The bottom flange of a furnace's upright quartz tube is screwed down on this part. Sizes are from the tube's axis and the flange's seat. The flange is 88 mm across, with a 1.5 mm chamfer round its lower edge and a 16 mm stem below that already carries a valve when the flange is brought in from the front. Two M5 screws hold it from below, 33 mm to each side and 19 mm behind the axis. The tips of three more stick out 3 mm beneath it: one 38 mm behind, two 33 mm to the sides and 19 mm in front. The flange must shift 1.5 mm left or right to line up the tube. A fork from the rear column holds the part between arms 96 mm apart, by M5 screws through level slots 14 mm above the seat, from 30 to 78 mm behind the axis. Tube, flanges and valves weigh about 3.5 kg. Make 300 a year.

The valve hangs below the flange before it is fitted, so a closed hole would not do. I cut a slot 22 mm wide, open to the front, and the 16 mm stem slides in with 3 mm a side.

The part is a trough of 2 mm S235, 95.6 mm wide, which leaves 0.2 mm for paint at each arm. Inside it is 91.6 mm wide. The 88 mm flange can therefore move its 1.5 mm either way and still miss the walls by 0.3 mm. Its chamfer keeps it off the bends, whose 2 mm inside radius has risen only 0.01 mm where the flange's flat underside then ends. All five screw holes in the floor are slots with that same travel.

The side walls are 40 mm high and do the carrying. At the front screws they see 35 N × 42 mm = 1.5 N·m, about 1.4 MPa. Toward the front they slope down to 5 mm.

Pressed-in M5 nuts sit in the walls 42 and 66 mm behind the axis, where the round flange has already curved away from them. Two bends and one laser-cut blank make it.

The part in FreeCAD (millimetres):

```python
"""Shelf. The bottom flange is screwed down on it; its stem comes in through the open slot.

The tube's axis is x = y = 0, and y runs to the rear. z = 0 is the underside of the floor, 2 mm below the flange's seat.
"""

import math
import FreeCAD as App
import Part
from FreeCAD import Vector

MEDIUM = 2  # this part's sheet
PLATE = 3  # the fork's arms
CLEAR = {3: 3.4, 4: 4.5, 5: 5.5, 6: 6.6}  # clearance holes
CLINCH = {3: (4.2, 6.3, 1.5), 4: (5.4, 7.9, 2), 5: (6.4, 8.7, 2), 6: (8.7, 11, 4)}  # shank, body, height
COAT = 0.2  # room between two powder-coated faces
LOWER_W = 102
LOWER_Z = 335
SHELF_FRONT, SHELF_BACK, SHELF_H, SHELF_SLOT = -56, 78, 40, 22
SHELF_SCREWS = (42, 66)
SET_ACROSS = 3
SHELF_Z = 321  # the flange's seat above the bench; LOWER_Z is the height of the fork's slots
FLANGE_PCD = 76
X = Vector(1, 0, 0)
Z = Vector(0, 0, 1)
BOTH = (-1, 1)


def polar(radius, angle):
    return radius * math.cos(math.radians(angle)), radius * math.sin(math.radians(angle))


def trough(half, bottom, radius):
    """A block over the shelf's whole depth, with its two long lower edges rounded."""
    block = Part.makeBox(2 * half, SHELF_BACK - SHELF_FRONT, SHELF_H - bottom, Vector(-half, SHELF_FRONT, bottom))
    edges = [
        e for e in block.Edges
        if abs(e.CenterOfMass.z - bottom) < 1e-6 and abs(abs(e.CenterOfMass.x) - half) < 1e-6
    ]
    return block.makeFillet(radius, edges)


def slot(a, b, width):
    """A slot through the floor, with its round ends centred on a and b."""
    end = (b - a).normalize() * (width / 2)
    side = Z.cross(end)
    outline = Part.Wire([
        Part.LineSegment(a - side, b - side).toShape(),
        Part.Arc(b - side, b + end, b + side).toShape(),
        Part.LineSegment(b + side, a + side).toShape(),
        Part.Arc(a + side, a - end, a - side).toShape(),
    ])
    return Part.Face(outline).extrude(Z * MEDIUM)


FLANGE_SPOTS = [polar(FLANGE_PCD / 2, 90 + 120 * k) for k in range(3)]
SEAT_SPOTS = [polar(FLANGE_PCD / 2, 90 + 60 * s) for s in BOTH]  # two screws hold the flange from below

half = LOWER_W / 2 - PLATE - COAT
shelf = trough(half, 0, 2 * MEDIUM).cut(trough(half - MEDIUM, MEDIUM, MEDIUM))

# sloping front of the sides, and their clinch holes
left = -LOWER_W / 2
corners = [(SHELF_FRONT, 2.5 * MEDIUM), (0, SHELF_H), (SHELF_FRONT, SHELF_H)]
outline = Part.makePolygon([Vector(left, y, z) for y, z in corners + corners[:1]])
cuts = [Part.Face(outline).extrude(X * LOWER_W)]
for y in SHELF_SCREWS:
    cuts.append(Part.makeCylinder(CLINCH[5][0] / 2, LOWER_W, Vector(left, y, LOWER_Z - SHELF_Z + MEDIUM), X))

# stem slot and screw slots in the floor
cuts.append(slot(Vector(0, 2 * SHELF_FRONT, 0), Vector(0, 0, 0), SHELF_SLOT))
for spots, d in ((SEAT_SPOTS, CLEAR[5]), (FLANGE_SPOTS, CLEAR[6])):  # the flange screws' tips pass through
    for x, y in spots:
        cuts.append(slot(Vector(x - SET_ACROSS / 2, y, 0), Vector(x + SET_ACROSS / 2, y, 0), d))

result = shelf.cut(cuts).removeSplitter()
Part.show(result)
```
